Lower half of a robotic mower's dry box. Datum: ground under the drive axle; x forward, y left, z up, mm.

- Lid: 3 mm cord at z137 along (-96,0) (-96,±114) (266,±114) (285,±75) (342,±74) (350,±95) (368,±91) (371,±52) (371,±34) (354,±28) (354,0), radii 22/14/14/10/8/8/20/7.5/7.5. Screws (-104,±58) (-52,±122) (52,±122) (152,±122) (245,±122) (289,±85) (377.5,±74) (362,0); locating holes (102,±122).
- Drive units: axis x0 z104, flanges y±124 centring on Ø50, screws ±30/±15, motors 42x100.
- Cutter cup Ø82 through (142,0), travel ±15, landing z102; guard Ø192 rises to z82. Rods Ø8 (106,52) (178,52); screw foot Ø6 (142,68.2).
- Cutter housing 150x196 R68 round (142,0), on cord: screws (76,±88) (208,±88) (57,0) (227,0), z107.
- Battery 67x132x21 at x-55; clamp (-62,±76) z77.5.
- Board (-76,±96) (30,±96) (30,0) z129; coils (326,±51) z122.
- Casters (316,±90), bushes z87/z142; weights 44x28 z110.5 (299.5,±120) (332.5,±120).
- Handle pins Ø4: x-105 z103 y±58, 180 N.
- Socket M10: left wall, x200 z122.
- Shell stops: x390 at y±74; y±141 at x315.
- Rain; 30,000 yearly.

So many seats at fixed places call for one moulding. I choose PP-GF30: it is stiff, cheap and indifferent to water. Walls are 2.5 mm.

The floor has two levels. Over the guard its underside is at 92, which leaves 10 mm above the raised guard. Behind x 43 it drops to 52, so battery and motors lie low.

The cutter's opening has a collar up to z 104, about 1 mm clear of the cup. What still gets in stays inside the housing's cord and leaves by two 4 mm drains.

The mould parts at the lid's face, so the cord's groove has no parting line across it. The groove is 2.3 mm deep and squeezes the 3 mm cord by 0.7. A slide on each side forms the collar and bosses for the drive unit. The tall posts are cored from below, or they would sink and warp. Caster towers and weights sit in cups outside the seal, so their holes need no sealing.

The part in build123d (millimetres):

```python
"""Tub."""

import math
from build123d import *

WALL = 2.5
RIB = 1.6
DRAFT = 1.5
SIDES = (-1, 1)
PILOT = 3.1
BOSS = 8.4
SMALL_PILOT = 2.3
PRESS = 0.06  # how much smaller a moulded hole is than the pin in it
COVE, ROOT = WALL / 2, 0.6  # radii inside the corners between walls, and at the roots of ribs and small bosses
AXLE_Z = 104


def paired(points):
    """Each point, and its twin on the other side."""
    return [(p[0], s * p[1], *p[2:]) for p in points for s in (SIDES if p[1] else (1,))]


def oblong(x0, x1, y0, y1, r=0):
    return [(x0, y0, r), (x1, y0, r), (x1, y1, r), (x0, y1, r)]


RIM = [(-96, 0), (-96, 114, 22), (266, 114, 14), (285, 75, 14), (342, 74, 10), (350, 95, 8), (368, 91, 8), (371, 52, 20), (371, 34, 7.5),
       (354, 28, 7.5), (354, 0)]  # the line of the gasket
RIM_Z, FLANGE_T, FLANGE_IN, FLANGE_OUT = 137, 4.4, 4, 4.5
CORD_GROOVE = (3.7, 2.3)
FLOOR_Z, SUMP_Z, SUMP_X = 92, 52, 43  # undersides
LID_SCREWS = paired([(-104, 58), (-52, 122), (52, 122), (152, 122), (245, 122), (289, 85), (377.5, 74), (362, 0)])  # one in each caster's bay
LID_PEGS, LID_PEG = paired([(102, 122)]), (4, 5)  # they find the lid before its screws do
BUFFERS, BUFFER_X = LID_SCREWS[-3:-1], 390  # two noses on the flange end the shell's backward travel
LID_EAR = 11
LID_BOSS_H = 14
EAR_PLATE = [(258, 112), (281, 71), (346, 70), (352, 98), (342, 141, 14), (288, 141, 14)]  # the ears end the shell's sideways travel
EAR_CUP, EAR_Z = [(288, 110, 10), (298, 78, 8), (334, 77, 8), (344, 108, 10), (341, 139, 13), (290, 139, 10)], 108
EAR_DRAINS, EAR_DRAIN_D = paired([(300, 99), (332, 99)]), 5
WEIGHT_AT = (316, 120)
WEIGHT_SCREW_X = 16.5
HANDLE_Z = 110
HANDLE_PIVOT, HANDLE_Y, HANDLE_LIFT = (-105, 103), LID_SCREWS[1][1], 18  # the handle swings up by that angle before it carries
HANDLE_PIN = (4, 20)
CLEVIS = (-114, 16, 2.2)
DOCK_SOCKET = (200, 122)
COIL_POSTS = paired([(326, 51)])
BRACKET_Z = 122
BATTERY_X = -55
BATTERY = (67, 132, 21)
CLAMP_X = -62
CLAMP_Y = 76
CLAMP_Z = SUMP_Z + WALL + BATTERY[2] + 2
BOARD_Z = 129
BOARD_POSTS = paired([(-76, 96), (30, 96), (30, 0)])
POST_D, POST_DRAFT = 9.5, 1.2
PAD_Y, DRIVE_SCREWS = 124, [(x, y) for x in (-30, 30) for y in (-15, 15)]
GEARMOTOR_D = 42
MOUNT_COLLAR = GEARMOTOR_D + 8
CASTERS = paired([(316, 90)])
TOWER_Z, TOWER_D = (87, 142), 15
CUT_X = 142
CUT_TRAVEL = 15
OVAL = oblong(CUT_X - 75, CUT_X + 75, -98, 98, 68)
OVAL_LUG_Z = 107
OVAL_SCREWS = paired([(CUT_X + s * x, y) for x, y in ((66, 88), (85, 0)) for s in SIDES])  # at the corners, and in the middle of each long side
OVAL_DRAINS = [(CUT_X + s * 60, 0) for s in SIDES]  # through the floor between collar and housing
MODULE = 2
HUB_TEETH = 42
PINION_TEETH = 15
IDLER_TEETH = 28
SCREW_TEETH = 21
PLATE_PITCH = MODULE * (HUB_TEETH + PINION_TEETH) / 2 / math.sqrt(2)
SCREW_AT = (CUT_X, PLATE_PITCH + math.sqrt((MODULE * (IDLER_TEETH + SCREW_TEETH) / 2) ** 2 - PLATE_PITCH ** 2))
RODS = [(CUT_X + s * 36, 52) for s in SIDES]
ROD_D = 8
ROD_Z = 94
SLEEVE_Z = (117, 152)
CUP_D = 82
COLLAR_TOP = 104
DRAIN_D = 4


def tan(degrees):
    return math.tan(math.radians(degrees))


def polar(r, degrees, about=(0, 0)):
    return about[0] + r * math.cos(math.radians(degrees)), about[1] + r * math.sin(math.radians(degrees))


def whole(half):
    """The closed outline of a half that starts and ends on the centre line."""
    inner = half[1:-1]
    return [*inner, *[(p[0], -p[1], *p[2:]) for p in reversed(inner)]]


def outline(corners, inset=0.0):
    """A sketch through corners (x, y, radius), set in by inset."""
    if sum(a[0] * b[1] - b[0] * a[1] for a, b in zip(corners, corners[1:] + corners[:1])) < 0:
        corners = corners[::-1]
    spots, runs = [Vector(*c[:2]) for c in corners], []
    for k, corner in enumerate(corners):
        a, b = (spots[k] - spots[k - 1]).normalized(), (spots[(k + 1) % len(spots)] - spots[k]).normalized()
        turn = math.atan2(a.cross(b).Z, a.dot(b))
        inward, way = Vector(-a.Y - b.Y, a.X + b.X).normalized(), math.copysign(1, turn)
        tip = spots[k] + inward * (inset / math.cos(turn / 2))
        r = max(corner[2] - way * inset, 0.6) if corner[2:] and corner[2] else 0
        lead = r * math.tan(abs(turn) / 2)
        runs.append((tip - a * lead, tip + inward * (way * r * (1 / math.cos(turn / 2) - 1)), tip + b * lead) if r else (tip,))
    edges = []
    for run, after in zip(runs, runs[1:] + runs[:1]):
        if len(run) > 1:
            edges.append(Edge.make_three_point_arc(*run))
        assert (after[0] - run[-1]).dot(after[len(after) // 2] - run[len(run) // 2]) > 0, f"no room for the corner at {run[0]}"
        edges.append(Edge.make_line(run[-1], after[0]))
    return Face(Wire(edges))


def prism(sketch, z0, z1, draft=DRAFT):
    """The sketch at z0, extruded to z1 and narrowing by the draft on its way."""
    face = outline(sketch) if isinstance(sketch, list) else sketch.faces()[0]
    way = Vector(0, 0, abs(z1 - z0))
    solid = Solid.extrude_taper(face, way, draft) if draft else Solid.extrude(face, way)
    return Pos(Z=z0) * (solid if z1 > z0 else solid.mirror(Plane.XY))


def post(at, d, z0, z1, draft=1.0):
    """A round boss or hole, d across at z0 and narrowing by the draft toward z1."""
    plane, h = Plane((at[0], at[1], z0), x_dir=(1, 0, 0), z_dir=(0, 0, z1 - z0)), abs(z1 - z0)
    return Solid.make_cone(d / 2, d / 2 - h * tan(draft), h, plane) if draft else Solid.make_cylinder(d / 2, h, plane)


def boss(at, d, tip, root, draft=1.0):
    """A round boss, d across at its tip."""
    return post(at, d, tip, root, -draft)


def pilot(at, d, mouth, end):
    """A drafted hole for a thread-forming screw."""
    return post(at, d + 0.1, mouth, end, 0.55)


def rib(a, b, tip, root, thick=RIB):
    """A drafted rib from a to b, of that thickness at its tip."""
    a, b = Vector(*a[:2]), Vector(*b[:2])
    along, half = (b - a).normalized(), thick / 2 + abs(tip - root) * tan(0.6)
    across = Vector(-along.Y, along.X) * half
    return prism([(p.X, p.Y) for p in (a - across, b - across, b + across, a + across)], root, tip, 0.6)


def across(sketch, y0, y1):
    """A side view (x, z), extruded from y0 to y1."""
    face = outline(sketch) if isinstance(sketch, list) else sketch
    return Solid.extrude(Plane.XZ.offset(-y0) * face, (0, y1 - y0, 0))


def turned(profile):
    """A half section (r, z, radius), revolved about z."""
    return Solid.revolve(Plane.XZ * outline(profile), 360, Axis.Z)


def level(edges, *heights):
    """Those of the edges that lie level at one of these heights."""
    return [edge for edge in edges if any(all(abs((edge @ k).Z - z) < 0.001 for k in (0, 0.3, 1)) for z in heights)]


def eased(solid, r, z):
    """The solid with its edges at that height rounded."""
    return solid.fillet(r, level(solid.edges(), z))


def creases(body):
    """The edges along which its faces meet at a corner."""
    sides = [(edge, [face.normal_at(edge @ 0.5) for face in body.faces() if edge in face.edges()]) for edge in body.edges()]
    return [edge for edge, normals in sides if normals[0].get_angle(normals[-1]) > 40]


def blended(r, body, *others):
    """The bodies as one, with the corners rounded in which the others meet the first."""
    both = body.fuse(*others)
    return both.fillet(r, new_edges(body, *others, combined=both))


def two(solid):
    return [solid, solid.mirror(Plane.XZ)]


def sideways(side, y=0, x=0, z=AXLE_Z):
    """A place whose z points out of that side of the mower."""
    return Location(Plane((x, side * y, z), x_dir=(1, 0, 0), z_dir=(0, side, 0)))


def lying(d, start, way, length):
    return Solid.make_cylinder(d / 2, length, Plane(start, z_dir=way))


def peg(d, high):
    """A locating peg with a pointed end."""
    return turned([(0, 0), (d / 2, 0), (d / 2 - 0.02 * high, 0.6 * high), (d / 4, high), (0, high)])


def lead_in(at, d, mouth, way=-1, deep=0.5):
    """The chamfer of a hole that runs that way along z from its mouth."""
    return post(at, d + 2 * deep, mouth, mouth + way * (deep + 0.5), 45)


def on(p, z=None):
    return Pos(p[0], p[1], p[2] if z is None else z)


def rim(inset):
    return outline(whole(RIM), inset)


def flanged(body, z):
    """Tub or lid with its flange, which reaches from the gasket's face to that height."""
    wall = body + prism(rim(-FLANGE_OUT), RIM_Z, z)
    root = wall.faces().filter_by(Plane.XY).filter_by_position(Axis.Z, z - 0.01, z + 0.01)[0].inner_wires()[0]
    return wall.fillet(COVE, root.edges()).fuse(*(post(p, LID_EAR, RIM_Z, z, DRAFT) for p in LID_SCREWS + LID_PEGS))


def bowl(body, t):
    """The body with all its corners rounded but those of its rim at the gasket, so that the wall keeps its thickness."""
    return body.fillet(COVE + WALL - t, [edge for edge in creases(body) if not level([edge], RIM_Z)])


def tub_body(t):
    """Shallow over the cutter, with a sump for the battery and the gearmotors behind it."""
    step = across(outline([(SUMP_X, FLOOR_Z, 4), (450, FLOOR_Z), (450, 0), (SUMP_X - FLOOR_Z * tan(DRAFT), 0)], -t), -200, 200)
    return bowl(prism(rim(FLANGE_IN - WALL + t), RIM_Z, SUMP_Z + t).cut(step).solid(), t)


def ear_cup(t):
    return bowl(prism(outline(EAR_CUP, t), RIM_Z, EAR_Z + t), t)


def weight_screws():
    return paired([(WEIGHT_AT[0] + s * WEIGHT_SCREW_X, WEIGHT_AT[1]) for s in SIDES])


def band(corners, outer, inner, z0, z1, draft=1.0):
    """A wall that follows an outline between two insets, drafted on both faces."""
    return prism(outline(corners, outer), z0, z1, draft) - prism(outline(corners, inner + abs(z1 - z0) * -tan(draft)), z1, z0, draft)


def dock_seat():
    """The place of the dock lead's socket on the tub's leaning wall; z points out."""
    x, z = DOCK_SOCKET
    return Location(Plane((x, RIM[1][1] - FLANGE_IN + WALL - (RIM_Z - z) * tan(DRAFT), z), x_dir=(1, 0, 0), z_dir=(0, 1, -tan(DRAFT))))


def dock_hole(length):
    return lying(10.3, dock_seat().position - Vector(0, 2 * WALL, 0), (0, 1, 0), length)


def clevis(y):
    """Two cheeks for an arm of the handle: it hangs against the rib ahead of its pin, and carries against the web behind."""
    (x, z), (rear, gap, cheek), wall = HANDLE_PIVOT, CLEVIS, RIM[0][0] + FLANGE_IN
    half, turn = (gap + cheek) / 2, math.radians(HANDLE_LIFT)
    stop = z + (HANDLE_Z - z + (x - rear) * math.sin(turn)) / math.cos(turn)
    side = across([(rear - 1, RIM_Z), (rear - 1, z - 6.5, 7), (wall + 1, z - 6.5), (wall + 1, RIM_Z)], y - gap, y + gap)
    cheeks = [rib((rear, y + s * half), (wall, y + s * half), z - 7, RIM_Z - 1, cheek) & side for s in SIDES]
    web = rib((rear + cheek / 2, y - half), (rear + cheek / 2, y + half), stop, RIM_Z - 1, cheek)
    fork = web.fuse(*cheeks)
    inner = [edge for edge in new_edges(web, *cheeks, combined=fork) if edge.center().X > rear + 1]
    return [fork.fillet(ROOT, inner), rib((x + 3, y), (wall, y), HANDLE_Z, RIM_Z - 1, cheek)]


def clevis_roof(y):
    rear, gap, cheek = CLEVIS
    return prism(oblong(rear - 1.2, RIM[0][0] + FLANGE_IN, y - gap / 2 - cheek - 1.4, y + gap / 2 + cheek + 1.4, 1.5), RIM_Z, RIM_Z - FLANGE_T)


def pin_holes(d, reach=12):
    """Across the two arms of the handle, from inside each one outward."""
    return [lying(d, (HANDLE_PIVOT[0], s * (HANDLE_Y - 12), HANDLE_PIVOT[1]), (0, s, 0), 12 + reach) for s in SIDES]


floor, sump, groove, wall_y = FLOOR_Z + WALL, SUMP_Z + WALL, RIM_Z - CORD_GROOVE[1], RIM[1][1] - FLANGE_IN - 1
posts = [*((p, SUMP_Z, BOARD_Z, SMALL_PILOT, 9) for p in BOARD_POSTS), *((p, FLOOR_Z, BRACKET_Z, PILOT, 12) for p in COIL_POSTS),
         *((p, SUMP_Z, CLAMP_Z, PILOT, 12) for p in paired([(CLAMP_X, CLAMP_Y)]))]  # cored from below
with BuildPart() as tub:
    add(blended(ROOT, flanged(tub_body(0), RIM_Z - FLANGE_T).fuse(*two(clevis_roof(HANDLE_Y))), *clevis(-HANDLE_Y), *clevis(HANDLE_Y)))
    add(two(blended(COVE, prism(EAR_PLATE, RIM_Z, RIM_Z - WALL), ear_cup(0))))
    add([sideways(side) * boss(p, d, PAD_Y, wall_y) for side in SIDES for p, d in (((0, 0), MOUNT_COLLAR), *((p, BOSS) for p in DRIVE_SCREWS))])  # for the gearmotors' mounts
    fillet(tub.edges(Select.NEW), COVE)
    for p in LID_SCREWS:
        tip, foot = RIM_Z - LID_BOSS_H, rim(FLANGE_IN).outer_wire().closest_points(Vertex(*p, 0))[0]
        add([boss(p, BOSS, tip, RIM_Z - 1), rib(p, (foot.X, foot.Y), tip + 1, RIM_Z - 1)])
    for x, y in BUFFERS:
        add([prism(oblong(x, BUFFER_X, y - 4.5, y + 4.5, 4), RIM_Z, RIM_Z - FLANGE_T), rib((x, y), (BUFFER_X - 2, y), RIM_Z - 11, RIM_Z - 1, 2)])
    add([on(p, RIM_Z) * peg(*LID_PEG) for p in LID_PEGS])
    add([tub_body(WALL), *two(ear_cup(WALL))], mode=Mode.SUBTRACT)
    add(eased(band(whole(RIM), -CORD_GROOVE[0] / 2, CORD_GROOVE[0] / 2, RIM_Z, groove, 0).solid(), ROOT, groove), mode=Mode.SUBTRACT)

    add([boss((CUT_X, 0), CUP_D + 6, COLLAR_TOP, floor - 1), *(boss(p, ROD_D + 5, SLEEVE_Z[0] - CUT_TRAVEL, floor - 1) for p in RODS),
         boss(SCREW_AT, 11, SLEEVE_Z[0] - CUT_TRAVEL, floor - 1), *(boss(p, POST_D, top, foot + 1, POST_DRAFT) for p, foot, top, *_ in posts),
         *(boss(p, TOWER_D, TOWER_Z[0], EAR_Z + 1, 0.7) for p in CASTERS)])
    fillet(tub.edges(Select.NEW), COVE)
    x, y = BATTERY_X + BATTERY[0] / 2 + 1.5, BATTERY[1] / 2 + 1.5
    add([band(OVAL, -2.3, -0.5, floor - 0.5, floor + 4.5), band(OVAL, 3.3, 5.1, floor - 0.5, floor + 4.5), *(boss(p, TOWER_D, TOWER_Z[1], EAR_Z + 1, 0.7) for p in CASTERS),
         *(boss(p, BOSS, OVAL_LUG_Z, floor - 1) for p in OVAL_SCREWS), *(boss(p, BOSS, EAR_Z - 9, EAR_Z + 1) for p in weight_screws()),
         rib((x, -y + 8), (x, y - 8), sump + 10, sump - 1), *two(rib((BATTERY_X - 28, y), (BATTERY_X + 28, y), sump + 10, sump - 1)),
         *(rib((230, y), (284 - 0.6 * max(abs(y) - 60, 0), y), floor + 6, floor - 1) for y in (-75, -25, 25, 75))])
    fillet(tub.edges(Select.NEW), ROOT)
    for p in CASTERS:
        add([*(rib(p, polar(10.5, math.copysign(a, p[1]), p), TOWER_Z[1] - 6, EAR_Z + 1) for a in range(0, 181, 60)),
             rib(p, (p[0], p[1] - math.copysign(11.3, p[1])), TOWER_Z[1] - 6, EAR_Z + 1)])

    holes = [post((CUT_X, 0), CUP_D + 1.6, COLLAR_TOP, FLOOR_Z - 1), post(SCREW_AT, 6.2, COLLAR_TOP, floor, 0), *pin_holes(HANDLE_PIN[0] - PRESS)]
    holes += [lead_in(SCREW_AT, 6.2, SLEEVE_Z[0] - CUT_TRAVEL), *(post(p, EAR_DRAIN_D, EAR_Z + WALL, EAR_Z - 1, 0) for p in EAR_DRAINS)]
    holes += [post(p, ROD_D - PRESS, COLLAR_TOP, ROD_Z, 0) for p in RODS] + [post(p, DRAIN_D, floor, FLOOR_Z, 0) for p in OVAL_DRAINS]
    for spots, z, deep in ((LID_SCREWS, RIM_Z, 11.5), (OVAL_SCREWS, OVAL_LUG_Z, 12), (weight_screws(), EAR_Z + WALL, 9.8)):
        holes += [pilot(p, PILOT, z, z - deep) for p in spots]
    for p, foot, top, d, deep in posts:
        holes += [pilot(p, d, top, top - deep), boss(p, POST_D - 4.4, top - deep - 2, foot, POST_DRAFT)]
    for p in CASTERS:  # seats for two flanged bushes 8 x 10
        holes += [post(p, 9.94, z, z + way * 10, 0) for z, way in zip(TOWER_Z, (1, -1))] + [post(p, 9.94, z + way * 10, EAR_Z + 1, 1) for z, way in zip(TOWER_Z, (1, -1))]
    for side in SIDES:
        holes += [sideways(side) * solid for solid in (post((0, 0), GEARMOTOR_D + 1.2, PAD_Y, wall_y - 3), *(post(p, PILOT, PAD_Y, PAD_Y - 11, 0) for p in DRIVE_SCREWS))]
    add([*holes, dock_hole(8)], mode=Mode.SUBTRACT)

result = tub.part
```
